A media cabinet has bays 480 mm wide and 332 mm high, and this part divides one into two equal spaces, each for a unit 430 wide, 330 deep, 140 mm high and up to 12 kg. It rests on four 5 mm steel pins whose centres are 158.5 mm above the bay's floor, 51.5 and 339.5 mm in front of the back panel. Each pin stands 8.5 mm out of the bay's side wall and has a collar 7 mm across and 1.5 mm thick against the wall. The walls' front edges are 392 mm from the back panel. The part must not slide out when a unit is pulled forward, yet must lift out by hand. Two go in every cabinet, 2,000 a year.

A sawn board of 18 mm walnut-veneered MDF is stiff enough: 118 N spread over it bends it about 0.3 mm (5WL³/384EI).

It is 476 mm long, which leaves 2 mm at each end for the 1.5 mm collars. The board is 370 mm deep, and 1 mm of edging covers the front. That holds a 330 mm unit and stays behind the front edges of the walls.

Four notches in the underside drop over the pins and keep the shelf from sliding forward. Each is 6 mm wide for the 5 mm pin and runs 10 mm in from the end, while the pin reaches 6.5 mm under the board. The notches are 4 mm deep. This sets the underside 157 mm above the floor and leaves 157 mm above the shelf too. To take it out, the user lifts it 4 mm and draws it forward.

CAD program (CadQuery, mm):

```python
"""Shelf. Lies with its underside up, the middle of the underside at the origin and the front edge towards +Y.

BACK_Y, UPRIGHT_Y and SHELF_Y are measured from the middle of the cabinet's depth.
"""

import cadquery as cq

BOARD = 18
BAND = 1
TRACK_R = 209
SLAT_T = 6
HINGE_R = TRACK_R - SLAT_T / 2  # from the middle of the cabinet's depth to the backs of its sliding doors
BACK_Y = -190
BAY_W, DOOR_ROOM = 480, 4  # the bay's width, and the gap between its walls' front edges and the doors
UPRIGHT_D = HINGE_R - DOOR_ROOM - BAND - BACK_Y
UPRIGHT_Y = BACK_Y + UPRIGHT_D / 2
SHELF_L, SHELF_D = BAY_W - 4, 371 - BAND
SHELF_Y = BACK_Y + 1 + SHELF_D / 2
NOTCH_W, NOTCH_IN, NOTCH_DEEP = 6, 7, 4  # a shelf drops over its pins and can't slide out
PIN_Y = 144
NOTCHES = [(x, UPRIGHT_Y - SHELF_Y + y) for x in (-SHELF_L / 2, SHELF_L / 2) for y in (-PIN_Y, PIN_Y)]

result = (
    cq.Workplane("XY")
    .rect(SHELF_L, SHELF_D)
    .extrude(-BOARD)
    .pushPoints(NOTCHES)
    .slot2D(2 * NOTCH_IN + NOTCH_W, NOTCH_W)
    .cutBlind(-NOTCH_DEEP)
)
```
